- One half of a hollow upper arm that turns endlessly on a toy's shoulder axis; 200,000 a year.
- Datum: the joint between the halves is z = 0. x runs out from the toy's centre along the shoulder axis, and y is square to it.
- The other half has the same outline. It carries the shaft hub, 8 mm across on the axis, which crosses the arm's inner end under a roof with 45 degree flanks. It also has a peg at (33, 0), 2.5 mm long and just under 2 mm thick.
- A 1.5 mm pin stands at (44.5, 2.4) and ends at z = 4. A flipper blade 3.6 mm thick, centred on z = 0, swings on it through 80 degrees, and the arm must stop it at both ends. Its heel has a radius of 5.2 mm, and a straight edge runs off each end of that curve as a tangent. One lies along y at x = 39.3 when the blade is folded; the other, on a spur, lies there when it is swung out.
- The body's side is at x = 22, with a recess of 10.6 mm radius.
- The arm must keep its air under water.
- A 70 N pull on the blade reaches the pin.

Two things meet here: an air space that mustn't leak, and an open fork for a swinging blade. The half is injection moulded in ABS, so it welds to its partner all round the joint. Two flat faces would melt unevenly under ultrasound and couldn't be trusted to keep the air in, so this half has a ridge for the weld to melt, 0.3 mm high and 0.6 mm wide. It runs without a break along the whole joint: the dome's edge round the air space, the rib, and the inner end with its notch. On the notch's 45 degree flanks its height is 0.3 mm along z, the way the halves close. Measured square to the flank, 0.3 mm would be 0.42 mm along z, and would touch 0.12 mm before the rest.

The dome is 1.1 mm thick and stays within 10 mm or so of the axis, clear of the 10.6 mm recess. The inner end starts at x = 22.5, half a millimetre off the body, and is 3.5 mm thick. Its notch has the same 45 degree flanks as the hub's roof, so the weld runs on across the hub.

The fork is cut 2 mm deep, half of a 4 mm gap, which gives the blade 0.2 mm on each side. A 1.4 mm rib closes the air space behind it, and its straight part stops the blade. The pin's end lies in a blind 1.6 mm hole, so the pin is held on both sides of the blade.

The part in CadQuery (millimetres):

```python
"""Arm cap."""

import math
import cadquery as cq

DRAFT = 1
RIB_DRAFT = 0.5
PLAY = 0.1
CHEEK_X = 22
PEG_D = 2
PEG_BOSS_D = 4.2
ARM = [(22, -5.4, 5, 5), (25, -8.2, 7.5, 7), (30, -10, 9.4, 8.2), (35, -9.5, 9.5, 8.2), (39, -8.1, 9.1, 7.7), (42, -6.3, 8.3, 6.9),
       (44, -4.7, 7.3, 5.9), (46, -2.4, 5.8, 4.3), (47.9, 1.9, 1.9, 0)]
ARM_ROOT_X, ARM_ROOT_WALL, ARM_WALL = CHEEK_X + 0.5, 3.5, 1.1
CUFF_Y, CUFF_HALF, CUFF_HIGH, CUFF_END = -0.4, 9.1, 4, 30
ARM_HUB_D = 8
ARM_HUB_X = 18
ARM_PEG_X = 33
ELBOW = (44.5, 2.4)
ELBOW_PIN_D = 1.5
ELBOW_PIN_L = 8
ELBOW_BOSS_D, FORK_GAP, FORK_RIB = 3.8, 4, 1.4
HEEL_R = 5.2
LEAD_IN = 0.3
RIDGE_HIGH, RIDGE_SUNK = 0.3, 0.1  # the weld's ridge, below and above the joint; it is twice as wide as high


def slope(degrees):
    return math.tan(math.radians(degrees))


def polar(radius, degrees):
    return radius * math.cos(math.radians(degrees)), radius * math.sin(math.radians(degrees))


def oval(degrees, fullness):
    """A point of a unit oval: fullness 2 is a circle, more is squarer."""
    c, s = polar(1, degrees)
    size = (abs(c) ** fullness + abs(s) ** fullness) ** (1 / fullness)
    return c / size, s / size


def closed(faces):
    return cq.Workplane(obj=cq.Solid.makeSolid(cq.Shell.makeShell(faces)).fix())


def face(edges):
    return cq.Face.makeFromWires(cq.Wire.assembleEdges(edges))


def polygon_face(points):
    return cq.Face.makeFromWires(cq.Wire.makePolygon([cq.Vector(p) for p in points], close=True))


def between(rows, s):
    """The values at s on smooth curves through the rows."""
    k = max(i for i in range(len(rows) - 1) if rows[i][0] <= s + 1e-9)
    a, b = rows[k], rows[k + 1]
    before, after = rows[max(k - 1, 0)], rows[min(k + 2, len(rows) - 1)]
    h = b[0] - a[0]
    t = (s - a[0]) / h
    return [(1 + 2 * t) * (1 - t) ** 2 * a[i] + t * t * (3 - 2 * t) * b[i]
            + h * t * (1 - t) * ((1 - t) * (b[i] - before[i]) / (b[0] - before[0]) - t * (after[i] - a[i]) / (after[0] - a[0]))
            for i in range(1, len(a))]


def spindle(rows, wall=0.0, fullness=2.2, count=18):
    """A limb along x on the plane z = 0, through rows of (x, one edge, other edge, height).
    The last row, of no width, is a round tip. With wall: the room inside."""
    squares = [(s, (a + b) / 2, ((b - a) / 2) ** 2, h * h) for s, a, b, h in rows]
    first, last = rows[0][0], rows[-1][0] - 0.03
    places = [first + (last - first) * polar(1, 90 - 90 * k / count)[0] for k in range(count + 1)]
    cuts = [(s, v[0], *map(math.sqrt, v[1:])) for s in places for v in [between(squares, s)]]
    arches, ovals = [], []
    for k, (s, middle, half, high) in enumerate(cuts):
        a, b = cuts[max(k - 1, 0)], cuts[min(k + 1, count)]
        lean = math.atan2((b[2] + b[3] - a[2] - a[3]) / 2, b[0] - a[0])
        x, thin = s + wall * math.sin(lean), wall * math.cos(lean)
        points = []
        for i in range(17):
            across, up = oval(180 * i / 16, fullness)
            y = middle + (half - thin - up * (high - thin) * slope(DRAFT)) * across
            points.append(cq.Vector(x, y, up * (high - thin) * (0 < i < 16)))
        below = [cq.Vector(p.x, p.y, -p.z) for p in points[::-1]]
        arch, bowl = (cq.Edge.makeSpline(p, parameters=list(range(17))) for p in (points, below))
        arches.append(arch)
        ovals.append(cq.Wire.assembleEdges([arch, bowl]))
    # the upper half of the whole limb, shut by a flat floor and flat ends
    dome = [f for f in cq.Solid.makeLoft(ovals).Faces() if f.Center().z > 0.1]
    chords = [cq.Edge.makeLine(arches[k].startPoint(), arches[k].endPoint()) for k in (0, -1)]
    sides = [e for f in dome for e in f.Edges() if abs(e.positionAt(0.5).z) < 1e-4]
    return closed([*dome, face([*chords, *sides]), *(face([arches[k], chords[k]]) for k in (0, -1))])


def post(x, y, z0, z1, d, draft=RIB_DRAFT):
    """A round post that is d across at z1, and thicker toward z0."""
    high = abs(z1 - z0)
    return cq.Workplane(obj=cq.Solid.makeCone(
        d / 2 + high * slope(draft), d / 2, high, cq.Vector(x, y, z0), cq.Vector(0, 0, math.copysign(1, z1 - z0))))


def socket(x, y, z0, z1, d, draft=RIB_DRAFT):
    """A hole that is d across at z1, with a lead-in at its mouth z0."""
    mouth = d + 2 * (z1 - z0) * slope(draft)
    if draft:
        hole = post(x, y, z0, z1, d, draft)
    else:
        hole = cq.Workplane("XY", origin=(x, y, z0)).circle(d / 2).extrude(z1 - z0)
    return hole.union(post(x, y, z0, z0 + LEAD_IN + 0.1, mouth - 0.2, 45))


def slab(x0, x1, y0, y1, z0, z1, draft=0.0):
    """A block of these sizes at z0, which shrinks with the draft toward z1."""
    low, high = [
        [(x0 + less, y0 + less, z), (x1 - less, y0 + less, z), (x1 - less, y1 - less, z), (x0 + less, y1 - less, z)]
        for z, less in ((z0, 0), (z1, abs(z1 - z0) * slope(draft)))
    ]
    sides = [polygon_face([low[k - 1], low[k], high[k], high[k - 1]]) for k in range(4)]
    return closed([*sides, polygon_face(low), polygon_face(high)])


def beyond(x):
    """All that is farther out than a drafted wall at x."""
    return cq.Workplane(cq.Plane(origin=(x, 0, 0), normal=(1, 0, -slope(DRAFT)))).rect(80, 80).extrude(40)


def fork_room(back, z0, z1, draft):
    """The room of the blade in the arm. Its straight wall stops the heel, folded, and the spur, swung out."""
    return slab(ELBOW[0] - HEEL_R - back, 55, -15, 15, z0, z1, draft).union(
        post(*ELBOW, z0, z1, 2 * (HEEL_R + 0.3 + back - (z1 - z0) * slope(draft)), draft or RIB_DRAFT))


def fork():
    return fork_room(0.02, -FORK_GAP / 2, FORK_GAP / 2, 0)


def hub_roof(over):
    """Where the hub passes the arm's root it has two flanks at 45 degrees, so that the weld runs on across it and shuts the arm."""
    y, z = polar(ARM_HUB_D / 2, 45)
    return (
        cq.Workplane("YZ", origin=(ARM_HUB_X, 0, 0))
        .moveTo(-y, z)
        .lineTo(-y - z, 0)
        .lineTo(y + z, 0)
        .lineTo(y, z)
        .threePointArc((0, ARM_HUB_D / 2), (-y, z))
        .close()
        .extrude(12)
        .intersect(slab(ARM_ROOT_X - over, ARM_ROOT_X + ARM_ROOT_WALL + over, -10, 10, 0, 10, DRAFT))
    )


def arm_half(peg_boss_d):
    """Half of the right upper arm, dome up."""
    room = spindle(ARM, ARM_WALL).intersect(beyond(ARM_ROOT_X + ARM_ROOT_WALL))
    fittings = (  # stop rib and bosses
        fork_room(FORK_RIB, 0, 10, -RIB_DRAFT)
        .cut(fork_room(0, 0, 10, RIB_DRAFT))
        .union(post(*ELBOW, 10, 0, ELBOW_BOSS_D))
        .union(post(ARM_PEG_X, 0, 10, 0, peg_boss_d))
        .intersect(spindle(ARM, ARM_WALL / 2))
    )
    return (
        cq.Workplane("YZ", origin=(ARM_ROOT_X - 1, CUFF_Y, 0))
        .ellipse(CUFF_HALF, CUFF_HIGH)
        .extrude(CUFF_END - ARM_ROOT_X + 1)
        .intersect(cq.Workplane("XY").box(100, 100, 20, centered=(True, True, False)))
        .union(spindle(ARM))
        .intersect(beyond(ARM_ROOT_X))
        .cut(room)
        .union(fittings)
        .cut(fork())
    )


def weld_ridge():
    """The closed ridge that the weld melts. Its height is the same along z on the notch's flanks, so that all of it touches at once."""
    x0, x1 = ARM_ROOT_X + ARM_ROOT_WALL / 2, ELBOW[0] - HEEL_R - (FORK_RIB + 0.3) / 2  # its lines on the inner end and on the rib
    rows = [(x, *between(ARM, x)) for x in (x0 + (x1 - x0) * k / 8 for k in range(9))]
    foot = 2 * polar(ARM_HUB_D / 2, 45)[0]
    notch = [(-foot, 0), *(polar(ARM_HUB_D / 2, a) for a in range(135, 44, -10)), (foot, 0)]
    line = [*(cq.Vector(x0, y, z) for y, z in notch),
            *(cq.Vector(x, rear - ARM_WALL / 2, 0) for x, _, rear, _ in rows),
            *(cq.Vector(x, front + ARM_WALL / 2, 0) for x, front, _, _ in rows[::-1])]
    ways = [cq.Vector(b.x - a.x, b.y - a.y, 0).normalized() for a, b in zip(line, line[1:] + line[:1])]
    cuts = []
    for p, a, b in zip(line, ways[-1:] + ways[:-1], ways):
        way = (a + b) * (1 / (1 + a.dot(b)))  # mitred
        side, top = cq.Vector(way.y, -way.x, 0) * (RIDGE_HIGH + RIDGE_SUNK), p + cq.Vector(0, 0, RIDGE_SUNK)
        cuts.append([p - cq.Vector(0, 0, RIDGE_HIGH), top + side, top - side])
    return closed([polygon_face([a[k - 1], a[k], b[k], b[k - 1]]) for a, b in zip(cuts, cuts[1:] + cuts[:1]) for k in range(3)])


cap = (
    arm_half(PEG_BOSS_D)
    .cut(hub_roof(1))
    .union(weld_ridge())
    .cut(socket(ARM_PEG_X, 0, 0, between(ARM, ARM_PEG_X)[2] - ARM_WALL - 0.3, PEG_D - 0.1))
    .cut(socket(*ELBOW, FORK_GAP / 2, ELBOW_PIN_L / 2 + PLAY, ELBOW_PIN_D + PLAY, 0))
)

result = cap
```
